A pyrometer beside a crystal furnace is cooled by a water jacket. This part is the jacket's inner wall and guides the water. Lengths run forward from the jacket's rear face.

- A stainless shell of 86 mm bore surrounds it from 0 to 70 mm and must join it permanently and watertight.
- Both 8 mm water ports are on one side of the shell, at 8.5 and 57 mm. Water must still reach all round.
- An aluminium casing, 71.9 mm across, slides in from the rear. Its shoulder is drawn forward against a stop at 69 mm; its 67.6 mm front passes through.
- A collar bears on the front at 72 mm.
- A rear cover seats at 0. Its three M4 screws reach 4.5 mm in, on a 39.5 mm radius, at 75°, 195° and 315° from the ports, counter-clockwise seen from the front.
- Water: 1-3 L/min, 6 bar at worst.
- Surroundings: 180 °C.
- 1,000 a year.

With both ports on one side, water would run straight from one to the other. A 2 mm baffle between them sends it round to a gap on the far side, 4 mm deep at its middle, and back.

The wall, both end lands and the baffle are turned in one piece from 304 stainless, which welds well and resists the water. Only the two end seams to the shell then remain. The 77 mm body leaves a passage 4.5 mm deep. Its 2.5 mm wall carries 0.6 × 38.5/2.5 = 9 MPa at 6 bar.

The rear land is 10 mm long, so the blind M4 holes end about 2 mm short of the water. The rear port partly overlaps this land, so an 8 mm notch lets the water in.

A 3 mm lip at the front stops the casing. Welding distorts the piece, so the 72 mm bore and the rear face are finished afterwards. The lands and baffle are 85.8 mm across, to slip into the shell.

CAD program (CadQuery, mm):

```python
"""Jacket liner. Inner wall, both end rings and the baffle in one; the ports lie along +X. Rear face and bore are finished after welding."""

import cadquery as cq

EDGE = 0.5  # broken edge
JACKET_D = 90
JACKET_L = 72
SHELL_WALL = 2
SHELL_BORE = JACKET_D - 2 * SHELL_WALL
LINER_D, LINER_BORE, LAND_D = 77, 72, SHELL_BORE - 0.2
REAR_LAND, FRONT_LAND, LIP_D, LIP_L, LINER_TAP = 10, 8, 68, 3, 6
BAFFLE_Z = 32
BAFFLE_T = 2
LINER_V = 1
WATER_ANGLE, WATER_Z, PORT_D = -45, (8.5, 57), 8
SLOT_ANGLE = -90
COVER_SCREW_R = 39.5


def solid(*corners):
    """A plain round body or hole: corners are (diameter, z)."""
    return (
        cq.Workplane("XZ")
        .polyline([(d / 2, z) for d, z in corners])
        .close()
        .revolve(360, (0, 0, 0), (0, 1, 0))
    )


def groove(d, root, z, width):
    """The four corners of a groove, in rising order."""
    return [(d, z), (root, z), (root, z + width), (d, z + width)]


def tapped(d, pitch, depth):
    """A blind tapped hole above z = 0: the thread, the drill's run-on and its point."""
    core, end = d - pitch, depth + 1.6 * pitch
    return solid((0, 0), (d, 0), (d, depth), (core, depth), (core, end), (0, end + 0.18 * core))


front, lip = JACKET_L - FRONT_LAND, JACKET_L - LIP_L
body = solid(
    (LINER_BORE, EDGE), (LINER_BORE + 2 * EDGE, 0),
    (LAND_D - 2 * LINER_V, 0), (LAND_D, LINER_V),
    *groove(LAND_D, LINER_D, REAR_LAND, BAFFLE_Z - REAR_LAND),
    *groove(LAND_D, LINER_D, BAFFLE_Z + BAFFLE_T, front - BAFFLE_Z - BAFFLE_T),
    (LAND_D, JACKET_L - EDGE), (LAND_D - 2 * EDGE, JACKET_L),
    (LIP_D, JACKET_L), (LIP_D, lip), (LINER_BORE, lip),
)

# inlet notch in the rear land
notch = (
    cq.Workplane("YZ", origin=(LINER_D / 2, 0, WATER_Z[0]))
    .circle(PORT_D / 2)
    .extrude(JACKET_D)
)

# gap in the baffle
gap = (
    cq.Workplane("YZ", origin=(-(LINER_D / 2 + EDGE), 0, BAFFLE_Z + BAFFLE_T / 2))
    .rect(LINER_D, 2 * BAFFLE_T)
    .extrude(-JACKET_D)
)

screw_hole = tapped(4, 0.7, LINER_TAP).val()
screw_holes = (
    cq.Workplane("XY")
    .polarArray(COVER_SCREW_R, SLOT_ANGLE - WATER_ANGLE, 360, 3)
    .eachpoint(lambda loc: screw_hole.moved(loc))
)

result = body.cut(notch).cut(gap).cut(screw_holes)
```
